This mount hangs a claw machine's hoist servo under a plate. The datum is where the level output axis meets the plane of the servo's bottom, and the plate is 16.5 mm above it. The body is up to 23 × 12 mm and 22.7 mm deep, with the axis 5.9 mm from its lead end. Its ears' undersides are 15.9 mm forward, with holes 27.8 mm apart. The lead leaves 3.2 mm forward and must double back above the servo and out at the other end, its 7.8 × 2.6 mm plug already fitted. The plate has two 2.2 mm pegs 3 mm forward and two holes for 2 mm screws 11.2 mm forward, both pairs 3.6 mm to the lead's side and 14.4 mm to the other. The line pulls down 36 mm forward, with 8 N at most in use and 25 N at stall. Five are needed a year, for indoor use.

A closed pocket holds the servo best, so the mount is a PETG block, 17 × 28 × 24 mm. It is printed on its back wall with the pocket upright, which needs no support inside. The pocket is 23.3 × 12.4 mm, for any body up to 23 × 12 mm.

With the pocket taking the twist, one ear screw is enough. A boss under the far ear gives it 6.4 mm of pilot hole.

The lead goes in with the servo. A groove 1.4 mm deep passes its root from the pocket's mouth to a slot in the side wall. Above the pocket, a 9 × 4 mm window runs straight through to the other end, large enough for the plug, with a branch through the back.

Peg holes of 2.6 mm place the mount, and two screws hold it. At stall the pull tips it about its rear edge: 25 × 39.1 / 14.3 = 68 N, mostly on the screw at the lead's side. That occurs only if the current limit fails.

CAD program (CadQuery, mm):

```python
"""Hoist mount."""

import cadquery as cq

SCREW_PILOT = 1.6
PILOT_DEPTH, LEAD_IN = 6.4, 0.3
SERVO_L = 22.6
SERVO_H = 22.7
SERVO_NOSE = 5.9
SERVO_MID = SERVO_NOSE - SERVO_L / 2
EAR_Z = 15.9
EAR_PITCH = 27.8
EAR_XS = (SERVO_MID + EAR_PITCH / 2, SERVO_MID - EAR_PITCH / 2)
LEAD_Z = 3.2
LEAD_WAY, LEAD_WAY_W = 1.4, 5  # depth and width of the grooves that pass the lead's root as a servo goes in
POCKET_L = 23.3
POCKET_W = 12.4
POCKET_PLAY = 0.3
PLATE_Z = 137
MOUNT_W, MOUNT_L, BOSS_W, BOSS_H, BOSS_L = 28, 17, 5.2, 6, 7.5
LEAD_SLOT_W, LEAD_SLOT_H = 3.8, 8.8
HOIST_X, SPOOL_Y, SPOOL_Z = 36, 2, 120.5
HOIST_BACK, HOIST_H, HOIST_SEAM, HOIST_SEAM_W = 3.1, 24, 6.5, 0.8
WINDOW_W, WINDOW_H, WINDOW_Z, WINDOW_X = 9, 4, 10, -4.1
TAB_L, TAB_T = 4.5, 2.3
HOIST_SCREWS = [(HOIST_X - 11.2, SPOOL_Y - SERVO_MID + side * 9) for side in (-1, 1)]
HOIST_PEGS = [(HOIST_X - 3, y) for _, y in HOIST_SCREWS]  # under the plate, they place the mount
PEG_D = 2.2
PEG_L = 2.2
PEG_PLAY = 0.4


def bore(at, way, d, depth, lead):
    """A hole that enters at `at` along `way`, with a 45 degree lead-in at its mouth."""
    r = d / 2
    hole = (
        cq.Workplane("XZ")
        .polyline([(0, 0), (r + lead, 0), (r, lead), (r, depth), (0, depth)])
        .close()
        .revolve(360, (0, 0), (0, 1))
    )
    return hole.val().moved(cq.Plane(origin=at, normal=way).location)


def pilot(at, way, depth=PILOT_DEPTH):
    return bore(at, way, SCREW_PILOT, depth, LEAD_IN)


def ear_boss():
    """Plan of the boss under the servo's far ear."""
    root, wall = -SERVO_MID + POCKET_L / 2, -SERVO_MID + MOUNT_W / 2
    edge = root + BOSS_W
    heel = -EAR_Z + BOSS_L
    return [(-EAR_Z, root), (heel + edge - wall, root), (heel + edge - wall, wall), (heel, edge), (-EAR_Z, edge)]


top = PLATE_Z - SPOOL_Z
mount = (
    cq.Workplane(origin=(HOIST_BACK - MOUNT_L, -SERVO_MID, top - HOIST_H))
    .box(MOUNT_L, MOUNT_W, HOIST_H, centered=(False, True, False))
    .union(
        cq.Workplane(origin=(HOIST_BACK - TAB_L, -SERVO_MID, top - TAB_T))
        .box(TAB_L, MOUNT_W + 2 * TAB_L, TAB_T, centered=(False, True, False))
    )
    .cut(
        cq.Workplane(origin=(POCKET_PLAY - SERVO_H, -SERVO_MID, 0))
        .box(SERVO_H, POCKET_L, POCKET_W, centered=(False, True, True))
    )
)
pocket_mouth = mount.faces("<X").val().innerWires()[0].Edges()
mount = mount.newObject(pocket_mouth).chamfer(LEAD_IN)

# boss for the far ear
mount = mount.union(cq.Workplane("XY").polyline(ear_boss()).close().extrude(BOSS_H / 2, both=True))

mount = mount.cut(cq.Workplane(origin=(-LEAD_Z, 0, 0)).box(LEAD_SLOT_W, MOUNT_W, LEAD_SLOT_H))
# groove from the pocket's mouth to the lead slot
mount = mount.cut(
    cq.Workplane(origin=(-LEAD_Z - MOUNT_L, -SERVO_MID - POCKET_L / 2, 0))
    .box(MOUNT_L, 2 * LEAD_WAY, LEAD_WAY_W, centered=(False, True, True))
)

# the near window runs straight through, and passes the lead with its plug on
window = cq.Workplane(origin=(WINDOW_X, -SERVO_MID, WINDOW_Z))
mount = mount.cut(window.box(WINDOW_W, MOUNT_W, WINDOW_H))
mount = mount.cut(window.box(WINDOW_W, WINDOW_W, WINDOW_H, centered=(False, True, True), combine=False))

mount = mount.cut(
    cq.Workplane(origin=(HOIST_BACK, -SERVO_MID, HOIST_SEAM)).box(2 * HOIST_SEAM_W, MOUNT_W, HOIST_SEAM_W)
)

mount = mount.cut(pilot((-EAR_Z, -EAR_XS[1], 0), (1, 0, 0)))
for x, y in HOIST_SCREWS:
    mount = mount.cut(pilot((x - HOIST_X, y - SPOOL_Y, top), (0, 0, -1)))
for x, y in HOIST_PEGS:
    mount = mount.cut(
        bore((x - HOIST_X, y - SPOOL_Y, top), (0, 0, -1), PEG_D + PEG_PLAY, PEG_L + PEG_PLAY, LEAD_IN)
    )

result = mount
```
